At each end of a motor's stator stack, an insulating piece must guide and support the coil heads; one shape has to serve both ends, 16,000 a year. Measured from the stack's end face and the shaft axis, it covers twelve steel teeth, 8 mm wide and 30 degrees apart, round a 56 mm bore, and takes in slot insulation 0.5 mm thick that stands out 3 mm. Sixty turns of 0.8 mm wire are wound under tension round each tooth between radii 31 and 42.5 mm and run at about 142 °C, a wiring ring of 98 mm diameter must rest 12.5 mm from the stack and fit at one angle only to the single tab on the stack's rim, which lies at 270 degrees, and the frame's bore outside is 98.4 mm at its narrowest.

Hot wire under tension and many small features call for a stiff, heat-proof moulding: PPS with 40% glass.

Over each tooth stands a saddle 9 mm wide, as wide as the tooth with its insulation, so the wire runs straight from slot to head. Its crown has a radius of 1.5 mm, about twice the wire's diameter, which spares the enamel. Pockets 3.2 mm deep under the crowns take in the slot insulation and keep it from sliding out. They flare by 0.15 mm as a lead-in and for draft.

An inner lip 9 mm high keeps wire out of the rotor's bore. The outer rim, 98 mm across and 1.6 mm thick at its foot, rises to 12.5 mm and carries the wiring ring. Three lugs on it, at 60, 180 and 330 degrees, are unevenly spaced, so the ring goes on the rim one way only. The part itself, though, would go on the stack at any of twelve angles, so the fixture that presses it on must take the stack by its tab and the part by its lugs. The saddles are cored from behind to even out the walls.

Nothing on the part backs the coil heads on the outside. At 42.5 mm the turns stand 5.8 mm high, but the saddle ends 1 mm further out and the rim's inner face lies 4.9 mm away, so outer turns can slide off. The winding machine must fill this gap with a removable stop, which stays until the outer turns are bonded.

CAD program (build123d, mm):

```python
"""Coil former."""

from math import cos, degrees, radians, tan
from build123d import *

STATOR_BORE = 56
TEETH, TOOTH_W, SLOT_MOUTH, SLOT_LIP, SLOT_FROM, SLOT_TO, SLOT_CORNER = 12, 8, 2.5, 29.2, 30.5, 44.5, 1
SLOT_STEP = 360 / TEETH
LINER_T = 0.5
LINER_OVER = 3
LINER_PLAY = 0.2
FORMER_T, FORMER_H, FORMER_D, FORMER_BORE, FORMER_WALL, FORMER_FLARE, LIP_H = 1.5, 12.5, 98, 56.8, 1.6, 0.15, 9
CROWN_R, CROWN_Z = 1.5, LINER_OVER + LINER_PLAY
SADDLE_W, SADDLE_H, SADDLE_TO = TOOTH_W + 2 * LINER_T, CROWN_Z + CROWN_R, 43.5
LUG_W = 7
LUG_H = 2.5
LUG_R = 47.7
LUG_ANGLES = [60, 180, 330]
COIL_FROM = 31
COIL_TO = 42.5


def lean(depth, draft):
    return depth * tan(radians(draft))


def half_section(*points):
    """A face of (radius, z) points, to be revolved about z."""
    with BuildSketch(Plane.XZ) as section:
        with BuildLine():
            Polyline(*points, close=True)
        make_face()
    return section.sketch


def rounded(corners):
    """An outline through (x, y, corner radius) points."""
    with BuildSketch() as outline:
        with BuildLine():
            Polyline(*[c[:2] for c in corners], close=True)
        make_face()
        for x, y, r in corners:
            if r:
                fillet(outline.vertices().sort_by_distance((x, y, 0))[0], r)
    return outline.sketch


def both_sides(right):
    return right + [(-x, y, r) for x, y, r in reversed(right)]


def slot_half_width(r):
    """Between two parallel-sided teeth, at r along the slot's middle."""
    return lean(r, SLOT_STEP / 2) - TOOTH_W / 2 / cos(radians(SLOT_STEP / 2))


def slot_corners():
    """The winding slot that lies along +y."""
    return both_sides([(SLOT_MOUTH / 2, STATOR_BORE / 2 - 1, 0), (SLOT_MOUTH / 2, SLOT_LIP, 0.3),
                       (slot_half_width(SLOT_FROM), SLOT_FROM, 0.5), (slot_half_width(SLOT_TO), SLOT_TO, SLOT_CORNER)])


def former_slot():
    """The room for a liner's end. It is flared toward the stack, as a lead-in and for draft."""
    slot = rounded(slot_corners())
    with BuildPart() as room:
        with BuildSketch():
            offset(slot, FORMER_FLARE, kind=Kind.INTERSECTION)
        extrude(amount=CROWN_Z, dir=(0, 0, 1), taper=degrees(FORMER_FLARE / CROWN_Z))
    return room.part


outer, slope, slot = FORMER_D / 2, lean(FORMER_H, 1), former_slot()
crown = rounded(both_sides([(SADDLE_W / 2, 0, 0), (SADDLE_W / 2, SADDLE_H, CROWN_R)]))
with BuildPart() as saddle:
    # The wire runs over a round crown, which covers the liners' ends and keeps them in their slots; a lip keeps it out of the bore
    extrude(Plane.YZ.offset(COIL_FROM - 0.2) * crown, SADDLE_TO - COIL_FROM + 1, dir=(1, 0, 0))
    split(bisect_by=Plane((SADDLE_TO, 0, 0), z_dir=(-1, 0, -lean(1, 2))))
    with BuildSketch():
        with Locations((COIL_FROM, 0)):
            Rectangle(FORMER_WALL, TOOTH_W - 4 * FORMER_FLARE, align=(Align.MAX, Align.CENTER))
    extrude(amount=LIP_H, taper=1)
with BuildPart() as former:
    revolve(half_section((FORMER_BORE / 2, 0), (outer, 0), (outer, FORMER_T), (outer - slope, FORMER_H), (outer - FORMER_WALL + slope, FORMER_H),
                         (outer - FORMER_WALL, FORMER_T), (FORMER_BORE / 2, FORMER_T)), Axis.Z)
    with PolarLocations(0, TEETH, SLOT_STEP / 2):
        add(saddle.part)
    with PolarLocations(0, TEETH):
        add(slot, mode=Mode.SUBTRACT)
    with BuildSketch():  # the saddles are cored from behind
        with PolarLocations((COIL_FROM + COIL_TO) / 2, TEETH, SLOT_STEP / 2):
            RectangleRounded(COIL_TO - COIL_FROM - 1, TOOTH_W - 2 * FORMER_WALL, 0.8)
    extrude(amount=SADDLE_H - FORMER_T, taper=2, mode=Mode.SUBTRACT)
    # Uneven lugs let the board on one way only
    for a in LUG_ANGLES:
        with BuildSketch(Plane.XY.offset(FORMER_H)):
            Rectangle(FORMER_D, LUG_W, rotation=a, align=(Align.MIN, Align.CENTER))
            Circle(outer - slope, mode=Mode.INTERSECT)
            Circle(LUG_R, mode=Mode.SUBTRACT)
        extrude(amount=LUG_H, taper=1)

result = former.part
```
